Water and dirt enter a pool cleaner's filter basket through a collar in its floor. When the pump stops, or the basket is lifted out, leaves must not fall back through it. The part wanted is the one-way closure on that collar.

- Collar: of polypropylene (PP), stands 20 mm above the basket's floor. At the top it measures 160.4 × 34.4 mm outside, with 8 mm corners, and it widens downward by 1° a side.
- Flow: 17 m³/h upward, with leaves and small twigs.
- It must open by the flow alone and close by itself.
- Above the collar the basket is free for 180 mm.
- It stays on for good, through rinsing with a hose.
- Chlorinated water, 30,000 a year.

A hinged flap would catch twigs at its hinge. A duckbill has none: two soft walls lean together, the flow spreads them, and they spring back when it stops.

The foot is a straight band 14 mm high with a bore of 160.2 × 34.2 mm. It stretches slightly over the collar and is welded there, so rinsing cannot pull it off. Above it, both long walls lean in over 46 mm to a mouth 4.4 mm wide outside.

Walls of 1.2 mm in TPE, of a grade that welds to PP, thinning to 0.8 mm at the mouth, bend easily and still fill in an injection mould. They leave a slit of 2.7 mm at rest, so the core that forms the inside reaches through the mouth and no slit has to be cut afterwards. The price is that the mouth never shuts: leaves lying across the slit are held back, but silt, sand and grit under 2.7 mm can trickle out, and a leaf on edge can slip through. So the part as drawn misses the need to close and to keep leaves from falling back. The slit must be cut after all: the core has to end 1 mm below the top, and a blade to part the skin left there from end wall to end wall, so that its lips meet at rest. How far the flow opens the mouth, and whether any leaves still slip back when it stops, must be tested with leaves.

The part in build123d (millimetres):

```python
"""Inlet sleeve. Built with its foot at z = 0, which sits 8 mm above the basket's floor; the collar ends at z = 12, below the bend."""

import math
from build123d import *

SLOT_LONG = 150
SLOT_WIDE = 24


def oblong(w, h, r=0, at=(0, 0)):
    return [(at[0] + a * w / 2, at[1] + b * h / 2, r) for a, b in ((1, -1), (1, 1), (-1, 1), (-1, -1))]


def outline(corners, inset=0):
    """A closed outline through corners (u, v, radius), moved inward by inset."""
    points = [Vector(c[0], c[1]) for c in corners]
    sense = math.copysign(1, sum(a.cross(b).Z for a, b in zip(points, points[1:] + points[:1])))
    bends = []
    for k, corner in enumerate(corners):
        come, go = (points[k] - points[k - 1]).normalized(), (points[(k + 1) % len(points)] - points[k]).normalized()
        turn = math.atan2(come.cross(go).Z, come.dot(go))
        inward = Vector(-(come + go).Y, (come + go).X).normalized() * sense
        tip, convex = points[k] + inward * (inset / math.cos(turn / 2)), math.copysign(1, turn * sense)
        r = max(corner[2] - inset * convex, 0.3) if len(corner) > 2 and corner[2] else 0
        reach = r * math.tan(abs(turn) / 2)
        bends.append((tip - come * reach, tip + inward * (convex * r * (1 / math.cos(turn / 2) - 1)), tip + go * reach, r))
    edges = []
    for (a, b, c, r), following in zip(bends, bends[1:] + bends[:1]):
        edges += ([Edge.make_three_point_arc(a, b, c)] if r else []) + [Edge.make_line(c, following[0])]
    return Wire(edges)


def cut(*solids):
    add(list(solids), mode=Mode.SUBTRACT)


ring = lambda z, wide, r, inset: Pos(0, 0, z) * outline(oblong(SLOT_LONG + 12.6, wide, r), inset)
shell = lambda inset: Solid.make_loft([ring(-bool(inset), SLOT_WIDE + 12.6, 9, inset), ring(14, SLOT_WIDE + 12.6, 9, inset), ring(60 + bool(inset), 4.4, 2, inset)], ruled=True)
with BuildPart() as sleeve:
    add(shell(0))
    cut(shell(1.2))

result = sleeve.part
```
